The sliding door of an enclosed lathe has a top sheet that passes over the folded top of the fixed panel on the left, and this part must close most of the gap between them to chips and coolant spray. Take the panel's top face, its front face and the edge of the door opening as zero: the underside of the door's top sheet runs 30.5 mm up, the panel's top is flat from 5 mm behind the front face and from 5 mm outside the opening, and a lip of the roof hangs down 230 mm back. The door's side flanges sweep past up to 2 mm before the panel's front face, and nothing may touch the door on its 600 mm of travel. The panel is 2.5 mm painted steel sheet, and 600 machines a year take one each.

What is wanted is a low fence on top of the panel, under a door that keeps moving. An angle with one bend does it: a 25 mm foot to weld to the panel, and an upright 28 mm high. That leaves 2.5 mm under the door's top sheet, where the open gap was 30.5 mm.

The upright stands 7 mm outside the opening's edge. The panel's flat top begins 5 mm outside it, so the whole foot lies on flat metal, and it points away from the opening.

The baffle is 222 mm long. It begins where the flat does, 5 mm behind the panel's face, so the door's side flanges pass 7 mm in front of it. It ends 3 mm before the roof's lip.

Laser-cutting and one bend need no special tool. The sheet is 2.5 mm like the panel's, and both are powder-coated after welding.

The model, in build123d:

```python
"""Left door baffle, drawn where it stands in the machine: the brief's zero is at x = -300, y = -450, z = 1615.
x runs to the right, into the opening, y to the rear and z up."""

import math
from build123d import *

FRONT = -450
T = 2.5
X, Y, Z = Vector(1, 0, 0), Vector(0, 1, 0), Vector(0, 0, 1)
HERE = Location()
AXES = {"X": (Y, Z, X), "Y": (X, Z, Y), "Z": (X, Y, Z)}


def point(frame, *at):
    return (frame * Location(Vector(*at))).position


def heading(frame, way):
    return point(frame, way) - frame.position


def rounded(corners, closed=True):
    """Lines and arcs through corners (u, v) or (u, v, radius)."""
    spots, runs, edges = [Vector(*c[:2]) for c in corners], [], []
    for k, (corner, p) in enumerate(zip(corners, spots)):
        if len(corner) > 2 and corner[2]:
            a, b = (spots[k - 1] - p).normalized(), (spots[(k + 1) % len(spots)] - p).normalized()
            half, r = math.radians(a.get_angle(b)) / 2, corner[2]
            runs.append([p + a * (r / math.tan(half)), p + (a + b).normalized() * (r / math.sin(half) - r), p + b * (r / math.tan(half))])
        else:
            runs.append([p])
    for k, run in enumerate(runs):
        following = runs[(k + 1) % len(runs)][0]
        if len(run) == 3:
            edges.append(Edge.make_three_point_arc(*run))
        if (closed or k + 1 < len(runs)) and (following - run[-1]).length > 1e-6:
            edges.append(Edge.make_line(run[-1], following))
    return Wire(edges)


def outline(*corners):
    return Face(rounded(corners))


def shifted(line, d):
    """An open line moved d to its left."""
    ways = [(Vector(*b[:2]) - Vector(*a[:2])).normalized() for a, b in zip(line, line[1:])]
    sides = [Z.cross(w) for w in [ways[0], *ways, ways[-1]]]
    return [tuple(Vector(*p[:2]) + (a + b) * (d / (1 + a.dot(b))))[:2] for p, a, b in zip(line, sides, sides[1:])]


def folded(line, t, r=None):
    """Section of a bent sheet: line is one face, the metal lies t to its left, the inside radius is one thickness."""
    r = r or abs(t)
    near, far = list(line), shifted(line, t)
    for k in range(1, len(line) - 1):
        a, b, c = (Vector(*p) for p in line[k - 1:k + 2])
        outside = (b - a).cross(c - b).Z * t > 0
        near[k], far[k] = (*near[k], r + abs(t) * outside), (*far[k], r + abs(t) * (not outside))
    return outline(*near, *far[::-1])


def placed(sketch, axis, at, frame=HERE):
    u, v, w = AXES[axis]
    return sketch.moved(frame * Plane(w * at, u, u.cross(v)).location)


def pad(sketch, axis, a, b, frame=HERE, mode=Mode.ADD):
    """Extrudes one sketch or several from a to b along an axis of the frame."""
    extrude([placed(s, axis, a, frame) for s in (sketch if isinstance(sketch, list) else [sketch])], b - a, heading(frame, AXES[axis][2]), mode=mode)


OPENING = (-300, 288)
LEFT_TOP = 1615
HEADER_Y = (-220, -20)
DOOR_Z = (700, 1648)
FLANGE = 25
INSIDE = FRONT + T

x = OPENING[0] - 7
with BuildPart() as part:
    pad(folded([(x - FLANGE, LEFT_TOP), (x, LEFT_TOP), (x, DOOR_Z[1] - 2 * T)], T), "Y", INSIDE + T, HEADER_Y[0] - 3)

result = part.part
```
